A worm reducer stands on a sheet steel tray in the rear of a machine frame. The tray needs a support under the reducer's left side, running fore and aft.

All sizes are from the rear panel (x) and the lower edge of the side plates (z). The tray's underside is at z 32, from x 60. In front, a cross rail shows its rear face at x 246, from z -42 to 32. At the rear, a sill's flat leg has its underside at z 0, from x 2 to 32. A belt guard stands between: its floor is 3 mm above z 0, and its upright wall ends at x 63.8 and reaches the tray.

The chain pull tips the reducer and puts about 1 kN on this support, up or down, around x 137. The frame is welded and painted. 300 a year.

This is a flat web on edge between sill, tray and cross rail, so I cut it by laser from 3 mm S235 and weld it in. It needs no bend.

The belt guard shapes it. Under the tray the web can rise to z 32, but only from x 66, which leaves 2 mm to the guard's wall. Behind that it steps down to z 0 and passes under the guard's floor to the sill. The lower edge runs at z -33, within the cross rail's height, and slopes up to the sill at the rear.

That gives a depth of 65 mm under the reducer and 33 mm behind the step. With 1 kN at x 137 the rear end carries about 510 N. At the step this is 510 x 34 / 544 mm3 = 32 MPa, and under the reducer 25 MPa, so 3 mm is ample.

CAD program (CadQuery, mm):

```python
"""Tray rib. From the sill to the cross rail, under the reducer's left side.

Drawn flat, as seen from the side: x runs from the rear panel, and y is the height z from the lower edge of the side plates.
"""

import cadquery as cq

SKIN_T = 2
FRAME_T = 3
TRAY_RAIL_Z = -33
CROSS_RAIL_X = 246
TRAY_Z = 32
TRAY_X0 = 60

step = TRAY_X0 + 2 * FRAME_T
rib = (
    cq.Workplane("XY")
    .polyline([
        (SKIN_T, 0),
        (40, TRAY_RAIL_Z),
        (CROSS_RAIL_X, TRAY_RAIL_Z),
        (CROSS_RAIL_X, TRAY_Z),
        (step, TRAY_Z),
        (step, 0),
    ])
    .close()
    .extrude(FRAME_T / 2, both=True)
)

result = rib
```
